The batteries and driver board of a small robot face the floor in an open bay, and this part closes it from below. Two flanges lie in one plane 46.7 mm above the floor, with M3 nuts at 90 mm either side of the centre across and 64 mm either side along. Side walls leave 225 mm across, and 35 mm above the floor must stay free.

Four motor drivers near the middle give off up to 0.8 W each, and the batteries warm up too. Users should be able to check fuse and plugs without opening anything, and open it with one hex key. The side walls reach lower and take wide obstacles; only loose objects touch this part. 300 a year, dry ground.

Seeing the fuse and plugs calls for a clear sheet, and loose objects underneath call for a tough one. So this is flat polycarbonate, 2.5 mm thick, routed to shape. With its underside at 44.2 mm, even the screw heads stay well above the 35 mm limit.

It measures 220 x 144 mm, which leaves 2.5 mm or more to each side wall and at least 8 mm beyond the screws' centres. Seven slots, 3.2 x 50 mm and 10 mm apart, let air to the drivers in the middle. They are narrow, to keep larger objects out.

Four screws hold it. Their holes are 4.4 mm for M3, since the flanges' nuts won't sit exactly in place and plastic grows more with heat than metal. Washers cover the play.

The part in build123d (millimetres):

```python
"""Bay cover. Routed from clear sheet, TOP_T thick; fuse and plugs can be seen through it.

x runs across the robot and y along it; z = 0 is the underside, 44.2 above the floor.
"""

from build123d import *

TOP_T = 2.5
COVER_W = 220
COVER_L = 144
COVER_T = TOP_T
COVER_CORNER = 6
COVER_SCREW_X = 90
COVER_SCREW_Y = 64
COVER_HOLE = 4.4
COVER_VENTS, COVER_VENT_PITCH, COVER_VENT_W, COVER_VENT_L = 7, 10, 3.2, 50

with BuildPart() as cover:
    with BuildSketch():
        RectangleRounded(COVER_W, COVER_L, COVER_CORNER)
        with GridLocations(COVER_VENT_PITCH, 0, COVER_VENTS, 1):
            SlotOverall(COVER_VENT_L, COVER_VENT_W, rotation=90, mode=Mode.SUBTRACT)  # air for the motor drivers and the batteries
    extrude(amount=COVER_T)
    with GridLocations(2 * COVER_SCREW_X, 2 * COVER_SCREW_Y, 2, 2):
        Hole(COVER_HOLE / 2)

result = cover.part
```
